This part joins the frame of a hanging vacuum gripper to the 247 mm round aluminium floor of its head, and passes vacuum between them. Below, it is welded airtight to a 50.8 mm square beam with a 35 mm port on the head's axis; the beam runs backward from 53 mm ahead of that axis. Above, six evenly spaced M10 screws on a 180 mm circle, free in their orientation, draw it against a recessed gasket of 68 mm bore and 85 mm outside. Measured from the axis, x forward and y sideways, the floor also has a 12 mm air vent at (0, 54), two fittings 10 mm across flats at (±23, 52) and one of 13 mm at (−43, 74.5), all reached from below. The load is 0.9 kN down with 150 N m of tilting.

The plate must stay flat against the gasket and leave every port of the floor open. It is a disc laser-cut from 7.94 mm S235, 210 mm across, welded to the beam and painted with the frame.

The screw holes are 11 mm and start 30° off the beam's line. All six then lie beside the beam, where a key reaches them; started at 0°, one would land on top of it. The worst screw carries about 0.7 kN. Over the 65 mm from the beam's side that bends the plate at roughly 45 MPa.

The centre hole is 35 mm, like the beam's port, and leaves the gasket a full ring of steel to seal on. The vent hole is 12 mm. The fittings pass through holes of 16 and 18 mm, wide enough for their hexagons. These holes all lie outside the gasket, so they cannot leak into the vacuum.

The part in CadQuery (millimetres):

```python
"""Frame flange."""

import math
import cadquery as cq


def sin(degrees):
    return math.sin(math.radians(degrees))


def cos(degrees):
    return math.cos(math.radians(degrees))


def polar(r, degrees):
    return r * cos(degrees), r * sin(degrees)


SHEET_8 = 7.94
CLEAR = {5: 5.5, 6: 6.6, 8: 9, 10: 11, 12: 13.5, 14: 16, 16: 17.5, 20: 22}
FLANGE_D, FLANGE_PCD, PASSAGE = 210, 180, 35
FLANGE_ANGLES = range(30, 360, 60)
RELEASE_VENT, RELEASE_VENT_D, RELEASE_PILOTS = (0, 54), 12, [(-23, 52), (23, 52)]  # through floor and flange, beside the beam
FLOOR_HOLD_AT = polar(86, 120)
HOLD_FITTING_HOLE = 18


flange = (
    cq.Workplane("XY")
    .circle(FLANGE_D / 2)
    .circle(PASSAGE / 2)
    .pushPoints([polar(FLANGE_PCD / 2, a) for a in FLANGE_ANGLES])
    .circle(CLEAR[10] / 2)
    .pushPoints([RELEASE_VENT])
    .circle(RELEASE_VENT_D / 2)
    .pushPoints([FLOOR_HOLD_AT])
    .circle(HOLD_FITTING_HOLE / 2)
    .pushPoints(RELEASE_PILOTS)
    .circle(CLEAR[14] / 2)
    .extrude(SHEET_8)
)

result = flange
```
